We need the piece that fixes a 62 kg battery case to the front posts of a 19-inch rack, one on each side, 8,000 a year. Support rails carry the weight. The piece keeps the case from sliding, and installers also pull on it to draw the case out: with friction of 0.3 on the rails that is 182 N, or 91 N a side.

Take the case's side face, front edge and mid-height as datum. The post's M6 holes lie 13.55 outboard and 60.3 above and below. The rack's front ends 22.3 outboard, and the bay is 133.35 high. The case has M4 nuts behind its side, 20 and 50 behind the front edge, 20 above and below mid-height. Only 6 mm is free between the case's side and the rack opening. It is used indoors, in sight.

The piece has to turn a corner from the case's side to the post, so it is an angle: a flange reaching 22.3 outboard and a leg 62 long, both 132.5 high. At 8,000 a year it is blanked in a die from DC01 sheet, bent and powder coated.

Raised M4 heads, 2.6 high on a sheet of 2, would leave 1.4 of the 6 mm beside the case. That is less than the 2 mm that the post slots let it shift sideways, so the screws are countersunk. Countersinks for M4 heads of 7.5 are 1.45 deep, so the sheet is 2 thick. The leg then takes 2 of the 6 mm.

A 91 N pull at the flange's edge acts 20 mm from the leg. That is 1,850 N·mm on a section modulus of 88 mm³, or 21 MPa at the bend.

The post slots are 10 x 6.8, which gives an M6 screw 2 mm of play each way sideways and 0.4 up and down. Outer corners are rounded to 2, since hands grip there.

CAD program (CadQuery, mm):

```python
"""Pack ear."""

import cadquery as cq

WIDTH = 438
DEPTH = 615  # with the bezel
BEZEL_DEPTH = 25
CASE_DEPTH = DEPTH - BEZEL_DEPTH
PACK_H, PACK_ROW, PACK_RACK = 132.5, 20, 120.65  # IEC 60297 bay of 3U
EAR_SCREWS = (540, 570)  # along y
RACK_SPAN, RACK_COLUMNS = 482.6, 465.1  # IEC 60297 posts
EAR_T, EAR_LEG, EAR_SLOT = 2, 62, (10, 6.8)
SUNK = {4: (4.6, 7.5), 5: (5.2, 6.5)}  # hole and head of countersunk screws


def above(pitch, at=(0, 0)):
    return [(at[0], at[1] - pitch / 2), (at[0], at[1] + pitch / 2)]


reach = (RACK_SPAN - WIDTH) / 2

# Sheet folded square at an inside radius of EAR_T
angle = (
    cq.Workplane("XY")
    .moveTo(reach, 0)
    .lineTo(2 * EAR_T, 0)
    .tangentArcPoint((0, -2 * EAR_T), relative=False)
    .lineTo(0, -EAR_LEG)
    .lineTo(EAR_T, -EAR_LEG)
    .lineTo(EAR_T, -2 * EAR_T)
    .tangentArcPoint((2 * EAR_T, -EAR_T), relative=False)
    .lineTo(reach, -EAR_T)
    .close()
    .extrude(PACK_H / 2, both=True)
    .edges("(|Y and >X) or (|X and <Y)")
    .fillet(2)
)

# Rack slots
angle = (
    angle.copyWorkplane(cq.Workplane("XZ"))
    .pushPoints(above(PACK_RACK, ((RACK_COLUMNS - WIDTH) / 2, 0)))
    .slot2D(*EAR_SLOT)
    .cutBlind(EAR_T)
)

# Countersunk screw holes
angle = (
    angle.copyWorkplane(cq.Workplane("YZ", origin=(EAR_T, 0, 0)))
    .pushPoints([(y - CASE_DEPTH, z) for y in EAR_SCREWS for z in (-PACK_ROW, PACK_ROW)])
    .cskHole(*SUNK[4], 90)
)

result = angle
```
